A hinged gate carries a film cutter and is swung through 100° by an air cylinder; this lever passes the cylinder's force to the gate. Measured from the hinge axis, along the gate away from the cutter and then squarely out from its front, the cylinder's 12 mm pin lies at 96 and 66 mm. The lever starts from a flat steel pad on the gate, 50.8 mm high, whose face is 34.9 mm in front of the axis and runs from 10 mm on the cutter's side to 60 mm beyond the axis. The cylinder's fork has a 17 mm slot that reaches 26 mm from the pin. Force is up to 1,080 N in either direction, about once a minute, indoors. Twelve are made a year.

The pin sits 116.5 mm from the hinge, beyond the end of the pad, so the lever has to reach sideways as well as forward. A flat plate does this in one piece. I use 15.88 mm S235, which fits the 17 mm slot with 1.1 mm of play and can be welded to the pad.

Its root is 58 mm long and stops 6 mm short of the pad at both ends, which leaves room for the weld to run round. From there it narrows to an arm 28 mm deep round the pin. The arm's weakest section is 30 mm from the pin: 1,080 N × 30 mm = 32 N m on 15.88 × 28² / 6 = 2,075 mm³ gives 16 MPa. At the root, with the force square to a 77 mm lever, it is about 9 MPa.

The outline is laser-cut. The pin's hole is reamed to 12 mm, because play there grows with the distance out to the cutter.

The part in CadQuery (millimetres):

```python
"""Gate crank."""

import cadquery as cq

PLATE_10 = 9.53
PLATE_16 = 15.88
TUBE = 50.8
LEAD = 0.5  # lead-in chamfers
EYE = 14
CRANK_PAD, CRANK_ROOT = 70, -TUBE / 2 - PLATE_10  # the pad's length along the gate, and the y of its face; the gate's front looks toward -y
GATE_CRANK = (96, -66)
CLEVIS_PIN = 12
GATE_TAIL = 60


def crank(points, pin):
    return (
        cq.Workplane("XY")
        .polyline(points)
        .close()
        .extrude(PLATE_16)
        .edges("|Z")
        .fillet(2)
        .faces(">Z")
        .workplane(origin=(0, 0, 0))
        .pushPoints([pin])
        .cskHole(CLEVIS_PIN, CLEVIS_PIN + 2 * LEAD, 90)
    )


(x, y), heel, toe = GATE_CRANK, GATE_TAIL - CRANK_PAD + 6, GATE_TAIL - 6

result = crank([(heel, CRANK_ROOT), (toe, CRANK_ROOT), (66, y + EYE), (x + EYE, y + EYE), (x + EYE, y - EYE), (30, y - EYE)], GATE_CRANK)
```
